- Separates the upper and lower door openings in the front of a charcoal smoker's steel cabinet, and gives both doors a seat.
- Heights are from the cabinet's underside; widths from its centre line.
- Front posts: their edges are turned back into the cabinet, leaving flat faces at ±181, 10 deep. The bar is spot welded to these and must be flush with the posts' front.
- Upper door: its frame seats from height 323.4 up, and a lip enters the opening from 343.
- Lower door: its frame seats up to 313.6, and its lip enters from 294 down.
- A chip box slides out underneath; its highest point is at 291.6.
- Latches press the doors on lightly; nothing hangs on the bar.
- Up to 300 °C on the fire side, smoke and fat.
- Quantity: 30,000 a year.

Two doors must close on one bar, between lips that are 49 mm apart. A 40 mm bar from 296 to 336 clears the lower lip by 2 and the upper by 7. After its bends it gives the lower door a flat seat 16 wide and the upper one 11.

I fold it from 0.8 mm DC01 as a shallow tray, 362 long and 11.6 deep, with its open side inward. The long edges stiffen the face against the doors' pressure. The short ends lie flat on the posts' turned-in edges, so the spot welds are out of sight and the front stays flush.

The blank is cut in one stroke and folded on the brake. All four walls turn the same way, with open corners. The bar is powder coated together with the welded cabinet.

The part in OpenSCAD (millimetres):

```openscad
// Crossbar. Stands between the posts, flush with their faces, so that the doors close on it.
//
// Drawn lying on its front: z = 0 is the face that the doors meet, and z points into the cabinet.
// The origin is on the cabinet's centre line, 316 above its underside; y runs along the cabinet's height.

$fn = 96;

THIN = 0.8;
WIDTH = 400;
FRAME_W = 19;
RETURN = 10;
CROSSBAR_H = 40;

// Points of a quarter turn about c, from angle a to angle b.
function arc(c, r, a, b) =
    let (n = $fn / 4)
    [for (i = [0 : n]) let (q = a + (b - a) * i / n) c + r * [cos(q), sin(q)]];

// A bottom with two bent-up walls, w over the walls, centred along its length.
module channel(w, length, h, t) {
    x = w / 2;
    left = [2 * t - x, 2 * t];
    right = [x - 2 * t, 2 * t];
    linear_extrude(length, center = true)
        polygon(concat(
            [[-x, h]],
            arc(left, 2 * t, 180, 270),
            arc(right, 2 * t, 270, 360),
            [[x, h], [x - t, h]],
            arc(right, t, 360, 270),
            arc(left, t, 270, 180),
            [[t - x, h]]
        ));
}

// A bottom with four walls, by outer sizes.
module tray(w, l, h, t) {
    union() {
        rotate([90, 0, 0]) channel(w, l - 4 * t, h, t);
        rotate([90, 0, 90]) channel(l, w - 4 * t, h, t);
    }
}

tray(WIDTH - 2 * FRAME_W, CROSSBAR_H, RETURN + 2 * THIN, THIN);
```
